Please design the layer between a quadcopter's battery and the plate it is strapped to. It must stop the pack from sliding and keep it off the screw heads.

The datum is the middle of the aircraft, tail to +x. The plate is 40 mm wide as far as x 16.5, then each side tapers by 8.5 degrees until x 74. Button heads, 5.7 mm across and 1.65 high, stand on it at (33, ±14) and (70, ±8), and a key must reach them with this part in place. The plate has four windows to keep open: two from x 5.5 to 29.5, between y 6.5 and 12.5 on each side, and two from x 51 to 61.5, between y 2.5 and 6.

The battery weighs 230 g, measures 75 x 35 mm, sits centred on x 31 and presses with up to 17 N. Yearly need: 2,000.

Rubber grips the pack and takes up its uneven wrapper. Adhesive-backed sheet, cut with a steel-rule die, needs no other fastening.

The sheet is 2 mm thick, so the battery rides 0.35 mm above the 1.65 mm screw heads. The pad runs from x -7 to 69.5, a little longer than the battery and centred under it. Its sides stay 1 mm inside the plate's, so small errors in sticking it down do not leave an overhang.

Each screw head gets a 7 mm notch, which leaves 0.65 mm all round. The notches are open to the edge. At x 33 the pad ends 16.5 mm from the centre line, while a closed hole would reach 17.5 mm and break through anyway. The notch mouths are rounded, so no sharp points are left to lift.

The four openings follow the plate's windows.

The part in CadQuery (millimetres):

```python
"""Battery pad."""

import math
import cadquery as cq

PAD_T = 2
DECK_W = 40
TAPER_X = 16.5
TAPER_ANGLE = 8.5
MIDDLE_UPRIGHT = (33, 14)
REAR_UPRIGHT = (70, 8)
TAPER_R = 80
LONG_WINDOW = (5.5, 19.5, 29.5, 6.5, 12.5)  # x of the square end, the shoulder and the point; y of the inner and outer side
SHORT_WINDOW = (61.5, 55.5, 51, 2.5, 6)
WINDOW_FLANK_R = 35  # the hollow sweep from shoulder to point
PAD_FRONT_X = -7
PAD_REAR_X = 69.5
PAD_INSET = 1
PAD_CORNER_R = 2
PAD_NOTCH_D = 7
PAD_MOUTH_R = 1.5
PAD_NOTCH_R = 0.8


def both_sides(points):
    return [(x, side * y) for x, y in points for side in (1, -1)]


def corners(body, points):
    upright = body.edges("|Z")
    return body.newObject(
        [upright.edges(cq.selectors.NearestToPointSelector((x, y, PAD_T / 2))).val() for x, y in points]
    )


def tail_half_width(x, inset=0):
    taper = math.radians(TAPER_ANGLE)
    return DECK_W / 2 - (x - TAPER_X) * math.tan(taper) - inset / math.cos(taper)


def deck(front, rear, inset=0):
    """The top deck's outline: parallel sides, then the tapered tail."""
    half = DECK_W / 2 - inset
    side = [(front, half), (TAPER_X, half), (rear, tail_half_width(rear, inset))]
    body = cq.Workplane("XY").polyline([(x, -y) for x, y in side] + side[::-1]).close().extrude(PAD_T)
    return corners(body, both_sides([side[1]])).fillet(TAPER_R)


def window(end, shoulder, point, inner, outer):
    """One pointed opening of the top deck."""
    return (
        cq.Workplane("XY")
        .moveTo(shoulder, outer)
        .lineTo(end, outer)
        .lineTo(end, inner)
        .lineTo(point, inner)
        .radiusArc((shoulder, outer), math.copysign(WINDOW_FLANK_R, point - end))
        .close()
        .extrude(PAD_T)
    )


notch = PAD_NOTCH_D / 2
middle_mouth = [(x, tail_half_width(x, PAD_INSET)) for x in (MIDDLE_UPRIGHT[0] - notch, MIDDLE_UPRIGHT[0] + notch)]
rear_mouth = [(REAR_UPRIGHT[0] - notch, tail_half_width(PAD_REAR_X, PAD_INSET)), (PAD_REAR_X, REAR_UPRIGHT[1] - notch)]

notches = (
    cq.Workplane("XY")
    .pushPoints(both_sides([(x, y + notch) for x, y in (MIDDLE_UPRIGHT, REAR_UPRIGHT)]))
    .slot2D(2 * PAD_NOTCH_D, PAD_NOTCH_D, 90)
    .extrude(PAD_T)
)

pad = deck(PAD_FRONT_X, PAD_REAR_X, PAD_INSET)
pad = pad.edges("|Z and <X").fillet(PAD_CORNER_R)
pad = pad.cut(notches)
pad = corners(pad, both_sides(middle_mouth)).fillet(PAD_MOUTH_R)
pad = corners(pad, both_sides(rear_mouth)).fillet(PAD_NOTCH_R)
for sizes in (LONG_WINDOW, SHORT_WINDOW):
    opening = window(*sizes)
    pad = pad.cut(opening).cut(opening.mirror("XZ"))

result = pad
```
